A screw cap on top of a spray tank has to be kept clear of leaves and dried feed. Design a cover that the operator takes off by hand at each filling, several times a shift, without tools.

The datum is the filler's centre on the flat tank lid, x across and y to the rear. The cap is 148 across and its top is 31.2 mm above the lid. The neck's flange below it is 180 across. The cap has a breather, so air must still get in.

M6 nuts, 10 across flats, stand on the lid at x = ±257.2, y = 83. The lid's edges are at x = ±270 and, in front, at y = −114. The only load is handling. It is splashed with acid feed and hosed down. One per vehicle, 20 a year.

Since it comes off at every filling, the cover has no hinge, latch or screw. It is a folded tray that rests upside down over the cap.

It is 500 × 200 mm and 35 mm high, cut and folded from 1.52 mm 5052-H32 and painted. Inside, 33.5 mm of height clears the cap by a little over 2 mm. Across the short way it clears the neck's flange by 8 mm on each side, so the flange stops it from sliding far.

The length places it between the two nuts, with at least 1 mm at each end, so it cannot slide sideways. The 35 mm sides give the fingers something to lift by.

The corners are relieved for folding and are not welded. With the loose seat they let the breather draw air. The price is that nothing holds the cover down if the vehicle tips or a hose catches it.

CAD program (CadQuery, mm):

```python
"""Filler hatch, as it lies in use: x and y from the filler's centre, z = 0 on its top face, 35 above the tank lid."""

import math
import cadquery as cq

THIN = 1.52
HATCH = (500, 200, 35)


def flange(root, width, leg, t, r=None):
    """A square bend, of one thickness' radius unless r is given, with its flange; leg counts from the sharp outer corner."""
    r = r or t
    outer = r + t
    c = math.sqrt(0.5)
    return (
        cq.Workplane("YZ", origin=(-width / 2, root, 0))
        .moveTo(0, 0)
        .threePointArc((outer * c, outer * c - outer), (outer, -outer))
        .lineTo(outer, -leg)
        .lineTo(r, -leg)
        .lineTo(r, -outer)
        .threePointArc((r * c, r * c - outer), (0, -t))
        .close()
        .extrude(width)
    )


size = HATCH
t = THIN

length, width, height = size[0] - 4 * t, size[1] - 4 * t, size[2]
part = cq.Workplane("XY").rect(length, width).extrude(-t).edges("|Z").chamfer(t / 2)
for turn, along, out in zip((0, 90, 180, 270), 2 * (length - t, width - t), 2 * (width, length)):
    part = part.union(flange(out / 2, along, height, t).rotate((0, 0, 0), (0, 0, 1), turn))

result = part
```
